- This part brings a belt's drive into the hollow reducer of a robot joint. Measure z from the reducer's input end face, outward.
- Reducer input: 64 mm outside, 46 mm bore, six M4 threads on a 55 mm circle, 5 mm deep.
- Support bearing 61816 (80 x 100 x 10 mm), inner ring from z 78 to 88, fitted from the outer end.
- Belt: HTD 5M, 15 mm wide, centred at z 101.5; 48 teeth are needed here. The motor's pulley guides it between flanges 17 mm apart.
- A 42 mm tube with the arm's cables stands in the middle, and must not be touched.
- Torque up to 6.5 N m, belt pull 170 N, up to 3,000 rpm with constant reversals.
- Quantity: 40 a year.

With cables through the middle and screws on a 55 mm circle, the shaft becomes a deep cup. A 4 mm floor with a 46 mm hole is screwed to the reducer, and a 63 mm bore above it leaves 0.5 mm outside the M4 heads. A 2 mm rim centres it over the 64 mm input.

It reverses at motor-like speed, so inertia matters: steel would have 2.8 times as much. I turn it from 7075-T6 bar and mill the teeth, since 48 teeth in one piece with the shaft save a separate pulley and its fastening.

The teeth measure 75.3 mm over their tips, so the 80 mm bearing passes over them to its shoulder at z 78. They run from z 94 to 109, exactly the belt's width, with a 2 mm run-out turned below. Under the tooth roots 4 mm of wall remains, and the stem's wall is 3.5 mm, ample for 6.5 N m.

CAD program (FreeCAD, mm):

```python
"""Pulley shaft 40."""

import math

import FreeCAD as App
import Part
from FreeCAD import Vector

Z = Vector(0, 0, 1)
LEAD_IN = 0.5
PRESS = 0.02
CLEAR = {3: 3.4, 4: 4.5, 5: 5.5, 6: 6.6, 8: 9, 10: 11, 12: 13.5}
CAP_HEAD = {3: (5.5, 2.5), 4: (7, 3), 5: (8.5, 4), 6: (10, 5), 8: (13, 6), 10: (16, 8), 12: (18, 10)}  # ISO 4762: head, key


class UNIT_40:
    bore = 46
    in_z = 48
    in_d = 64
    in_pcd = 55
    in_screw = 4


INPUT_PILOT, INPUT_WEB = 2, 4


class HTD5:
    pitch = 5
    face = 17
    relief = 2
    land = 0.57
    depth = 2.16
    root = 1.6
    tip = 0.48
    span = 4.2


class B61816:
    bore = 80


class J2:
    unit = UNIT_40
    profile = HTD5
    driven = 48
    reach = 126
    level = 23.5
    bearing = B61816


def polar(radius, angle):
    return radius * math.cos(math.radians(angle)), radius * math.sin(math.radians(angle))


def circle_of(pcd, count, first=0):
    return [polar(pcd / 2, first + k * 360 / count) for k in range(count)]


def pitch_radius(stage, teeth):
    return teeth * stage.profile.pitch / math.tau


def edge_list(points):
    """Corners (r, z) of a turned section; a third number is that corner's chamfer."""
    out = []
    for before, (r, z, *cut), after in zip(points[-1:] + points[:-1], points, points[1:] + points[:1]):
        if not cut:
            out.append((r, z))
            continue
        for other in (before, after):
            share = cut[0] / math.dist((r, z), other[:2])
            out.append((r + (other[0] - r) * share, z + (other[1] - z) * share))
    return out


def half_section(points):
    corners = [Vector(r, 0, z) for r, z in edge_list(points)]
    return Part.Face(Part.makePolygon(corners + corners[:1]))


def outline(rounds):
    """Arcs (centre, radius) joined by tangents, anticlockwise; a negative radius is hollow."""
    tangents = []
    for (a, ra), (b, rb) in zip(rounds, rounds[1:] + rounds[:1]):
        turn = -math.degrees(math.acos((ra - rb) / (b - a).Length))
        normal = App.Rotation(Z, turn).multVec((b - a).normalize())
        tangents.append((a + normal * ra, b + normal * rb, normal))
    edges = []
    for k, (start, end, normal) in enumerate(tangents):
        following = (k + 1) % len(tangents)
        onward, _, next_normal = tangents[following]
        centre, r = rounds[following]
        middle = centre + (normal + next_normal).normalize() * r
        edges.append(Part.LineSegment(start, end).toShape())
        edges.append(Part.Arc(end, middle, onward).toShape())
    return Part.Face(Part.Wire(edges))


C = LEAD_IN


def tip_radius(stage, teeth):
    return pitch_radius(stage, teeth) - stage.profile.land


def tooth_length(stage):
    return stage.profile.face - stage.profile.relief


def shaft_top(stage):
    return stage.reach - stage.unit.in_z + stage.level + tooth_length(stage) / 2


def cup_radius(unit):
    return (unit.in_pcd + CAP_HEAD[unit.in_screw][0] + 1) / 2


def relief_radius(stage):
    return round(tip_radius(stage, stage.driven) - stage.profile.depth - 0.1, 1)


def pulley_shaft_profile(stage):
    """The turned outside, from the unit's input end up to the foot of the teeth."""
    unit, top, relief = stage.unit, shaft_top(stage), relief_radius(stage)
    root, collar = top - stage.profile.face, stage.reach - unit.in_z
    teeth = top - tooth_length(stage)
    stem, journal = unit.in_d / 2 + 3, (stage.bearing.bore + PRESS) / 2
    outside = [(stem, -INPUT_PILOT, C), (stem, collar - 14), (journal + 2, collar - 8), (journal + 2, collar), (journal, collar), (journal, root, C)]
    return [(unit.bore / 2, 0), (unit.in_d / 2, 0), (unit.in_d / 2, -INPUT_PILOT, C), *outside, (relief, root), (relief, teeth), (unit.bore / 2, teeth)]


def groove_arcs(stage, teeth):
    """Tip, root and tip of the groove on +X; the flanks are their tangents."""
    form, r = stage.profile, tip_radius(stage, teeth)
    x = math.sqrt((r - form.tip) ** 2 - (form.span / 2) ** 2)
    return [(x, -form.span / 2, form.tip), (r - form.depth + form.root, 0, -form.root), (x, form.span / 2, form.tip)]


def toothed(stage, teeth, z):
    arcs = [(App.Rotation(Z, 360 * k / teeth).multVec(Vector(x, y, z)), r) for k in range(teeth) for x, y, r in groove_arcs(stage, teeth)]
    return outline(arcs)


stage = J2

unit, top, cup = stage.unit, shaft_top(stage), cup_radius(stage.unit)
shaft = half_section(pulley_shaft_profile(stage)).revolve(Vector(0, 0, 0), Z, 360)
teeth = toothed(stage, stage.driven, top - tooth_length(stage)).extrude(Z * tooth_length(stage))
shaft = shaft.fuse(teeth)

# the cup and its chamfered mouth
shaft = shaft.cut(Part.makeCylinder(cup, top - INPUT_WEB, Vector(0, 0, INPUT_WEB)))
shaft = shaft.cut(Part.makeCone(cup, cup + LEAD_IN, LEAD_IN, Vector(0, 0, top - LEAD_IN)))

# screws to the unit's input
screws = [Part.makeCylinder(CLEAR[unit.in_screw] / 2, INPUT_WEB + 0.5, Vector(x, y, 0)) for x, y in circle_of(unit.in_pcd, 6, 30)]
shaft = shaft.cut(screws)

result = shaft.removeSplitter()
Part.show(result)
```
